An anticlockwise drone propeller, 9 inches across with 5 inches of pitch, must give 31 N of lift at 14,500 rpm and 0.52 N m. It slides on an M5 stud that stands 17 mm out of a flat seat 13 mm across, and is clamped there by a lock nut 7.1 mm high with an 11.8 mm flange; half of these propellers hang under their motors, so either face of the hub may meet the seat. It flies outdoors and is replaced after knocks, and 800 of this hand are needed a year.

Twisted blades in hundreds, all of one weight, call for moulding, and glass-filled nylon gives the stiffness. Three blades share the lift, about 10 N each.

A blade weighs about 4.8 g with its centre 44 mm out, so it pulls some 490 N at full speed, about 11 MPa where it meets the hub. Bending by the lift adds perhaps 30 MPa, an estimate still to be tested. The blade is therefore 4.6 mm thick near the root, with a 1 mm fillet at the hub, and thins to 0.8 mm at the tip. The trailing edge stays at 0.4 to 0.5 mm over most of the blade so that the mould fills.

The hub is 14 mm across and 8 high, which leaves stud enough for the whole nut. Both faces are flat, so it clamps either way up. Three arc pockets core the thick places between the blades. The plastic enters through the bore, which is finished at 5.1 mm.

The part in CadQuery (millimetres):

```python
"""Propeller CCW."""

from math import copysign, cos, radians, sin
import cadquery as cq

BLADES, HUB_D, HUB_H, PROP_BORE, HUB_DRAFT, ROOT_FILLET, CAMBER = 3, 14, 8, 5.1, 0.5, 1, 0.04
POCKET_R, POCKET_W, POCKET_ARC, POCKET_DEPTH = 4.7, 1.6, 40, 5.5  # coring of the hub between the blades
BLADE = [(4, 4.5, -4, 4, 3.4, 4.8, 3.6), (13, 9, -6.5, 6, 2.2, 4.6, 1.4), (22, 13.5, -10, 8.4, 0.8, 3.8, 0.5), (33, 15, -11.5, 9.6, 0.4, 2.9, 0.5),
         (48, 14.5, -9.5, 9.6, 1, 2.2, 0.5), (64, 13.5, -7, 9.6, 2.8, 1.7, 0.4), (80, 12.5, -5, 9.8, 5.2, 1.4, 0.4), (95, 11, -3, 10.4, 7.4, 1.2, 0.4),
         (105, 9, -2.5, 10.8, 8.6, 1, 0.4), (111, 6, -3, 10.9, 9.3, 0.9, 0.4), (114, 1.5, -3.5, 10.7, 9.8, 0.8, 0.4)]
AEROFOIL = [(0.2969, 0.5), (-0.126, 1), (-0.3516, 2), (0.2843, 3), (-0.1036, 4)]  # NACA four-digit thickness: factor, power


def blade_point(row, share, lift=0):
    """So far along the chord from the leading edge: on the blade's back (lift 1), camber line (0) or face (-1)."""
    radius, lead, trail, lead_z, trail_z, thickness, edge = row
    camber = lead_z + share * (trail_z - lead_z) + 4 * CAMBER * (lead - trail) * share * (1 - share)
    half = lift and 5 * (thickness - 0.3 * edge) * sum(factor * share ** power for factor, power in AEROFOIL) + share * edge / 2
    return cq.Vector(radius, lead - share * (lead - trail), camber + lift * half)


def blade_section(row, steps=7):
    """One curve from the trailing edge, round the nose and back."""
    points = [blade_point(row, (k / steps) ** 2, copysign(1, k)) for k in range(-steps, steps + 1)]
    curve = cq.Edge.makeSpline(points, parameters=[float(k) for k in range(len(points))])
    return cq.Wire.assembleEdges([curve, cq.Edge.makeLine(points[-1], points[0])])


def hub_pocket():
    """An arc-shaped slot with round ends, centred on +x and sunk from the top of the hub."""
    c, s = cos(radians(POCKET_ARC / 2)), sin(radians(POCKET_ARC / 2))
    inner, outer = POCKET_R - POCKET_W / 2, POCKET_R + POCKET_W / 2
    end_x, end_y = POCKET_R * c + POCKET_W / 2 * -s, POCKET_R * s + POCKET_W / 2 * c
    return (
        cq.Workplane("XY", origin=(0, 0, HUB_H))
        .moveTo(outer * c, -outer * s)
        .threePointArc((outer, 0), (outer * c, outer * s))
        .threePointArc((end_x, end_y), (inner * c, inner * s))
        .threePointArc((inner, 0), (inner * c, -inner * s))
        .threePointArc((end_x, -end_y), (outer * c, -outer * s))
        .close()
        .extrude(-POCKET_DEPTH, taper=1)
    )


def make_propeller_ccw():
    sections, half = [blade_section(row) for row in BLADE], radians(180 / BLADES)
    reach = 3 * BLADE[-1][0]
    sector = (
        cq.Workplane("XY")
        .polyline([(0, 0), (reach * cos(half), -reach * sin(half)), (reach * cos(half), reach * sin(half))])
        .close()
        .extrude(2 * HUB_H, both=True)
    )
    blade = (  # with its sector of the hub
        cq.Workplane("XY")
        .circle(HUB_D / 2)
        .extrude(HUB_H, taper=HUB_DRAFT)
        .rotate((0, 0, 0), (0, 0, 1), 180)  # the seam away from the blade
        .union(cq.Workplane(obj=cq.Solid.makeLoft(sections)))
        .edges()
        .filter(lambda e: e.geomType() == "BSPLINE" and e.Center().x < HUB_D / 2)
        .fillet(ROOT_FILLET)
        .intersect(sector)
    )
    turns = [k * 360 / BLADES for k in range(BLADES)]
    propeller = (
        cq.Workplane("XY")
        .newObject([blade.rotate((0, 0, 0), (0, 0, 1), turn).val() for turn in turns])
        .combine()
        .cut(cq.Workplane("XY").circle(PROP_BORE / 2).extrude(HUB_H))
    )
    pocket = hub_pocket()
    for turn in turns:
        propeller = propeller.cut(pocket.rotate((0, 0, 0), (0, 0, 1), turn + 180 / BLADES))
    return propeller


result = make_propeller_ccw()
```
